- Lower part of an upright reel spindle. A plastic hub turns on it, and a thinner rod continues upward from it.
- Datum: its lower end, which stands on a steel washer 30 across, on a 4.8 mm shelf. An M10 screw comes up through both, reaching about 13 mm into the part.
- Hub: bore 16.5, length 86, resting on the washer. It must turn freely, yet stay on when a reel is pulled off upward.
- Rod: M12 thread, 16 mm of it for this part, locked with a nut on top.
- The reel's core, 50 mm in bore, passes over everything.
- Load: a 16 kg reel with its middle 255 mm up. In a dead stop it pushes sideways with its own weight, 160 N.
- Dry running; 300 a year.

In a dead stop 160 N at 255 mm bends the foot with 41 N m. A 16 mm journal with the M10 thread in it has a section modulus of 341 mm³, so it sees about 120 MPa. Free-cutting steel bears that and turns to a good running surface. It is blackened, which adds almost nothing to the diameter.

The journal runs 86.5 up, half a millimetre more than the hub's length. There the foot steps out to 19, which overlaps the hub's 16.5 bore by 1.3 all round. The hub turns freely but can't be pulled off with a reel. It goes on from below before the foot is screwed down.

The head ends at 110. That gives room for 19 mm of M12 thread, more than the rod's 16. Below, the M10 thread is 16 deep. The head stays far inside the 50 mm core.

The part in FreeCAD (millimetres):

```python
"""Spindle foot."""

import math
import FreeCAD as App
import Part
from FreeCAD import Vector


def tan(degrees):
    return math.tan(math.radians(degrees))


PITCH = {5: 0.8, 6: 1, 8: 1.25, 10: 1.5, 12: 1.75}  # ISO metric coarse
CORE = {5: 4.2, 6: 5, 8: 6.8, 10: 8.5, 12: 10.2}  # tap drills
HUB_L = 86
HUB_PLAY = 0.5
SPINDLE_D = 16
SPINDLE_HEAD_D = 19.05
SPINDLE_L = 110
ROD_IN = 16


def drill_depth(size, depth):
    """How deep a blind tapped hole is drilled."""
    return depth + 3 * PITCH[size]


def tapped(size, depth):
    """A blind tapped hole from z = 0 downward, with the drill's point."""
    floor = -drill_depth(size, depth)
    point = CORE[size] / 2 / tan(59)
    thread = Part.makeCylinder(size / 2, depth, Vector(0, 0, -depth))
    core = Part.makeCylinder(CORE[size] / 2, -floor, Vector(0, 0, floor))
    tip = Part.makeCone(0, CORE[size] / 2, point, Vector(0, 0, floor - point))
    return thread.multiFuse([core, tip]).removeSplitter()


shoulder = HUB_L + HUB_PLAY
foot = Part.makeCylinder(SPINDLE_D / 2, shoulder)
head = Part.makeCylinder(SPINDLE_HEAD_D / 2, SPINDLE_L - shoulder, Vector(0, 0, shoulder))
foot = foot.fuse(head).removeSplitter()
rims = [e for e in foot.Edges if min(abs(e.CenterOfMass.z), abs(e.CenterOfMass.z - SPINDLE_L)) < 0.01]
foot = foot.makeChamfer(0.5, rims)
foot = foot.cut(tapped(10, 16).rotated(Vector(0, 0, 0), Vector(1, 0, 0), 180))
foot = foot.cut(tapped(12, ROD_IN + 3).translated(Vector(0, 0, SPINDLE_L)))

result = foot
Part.show(result)
```
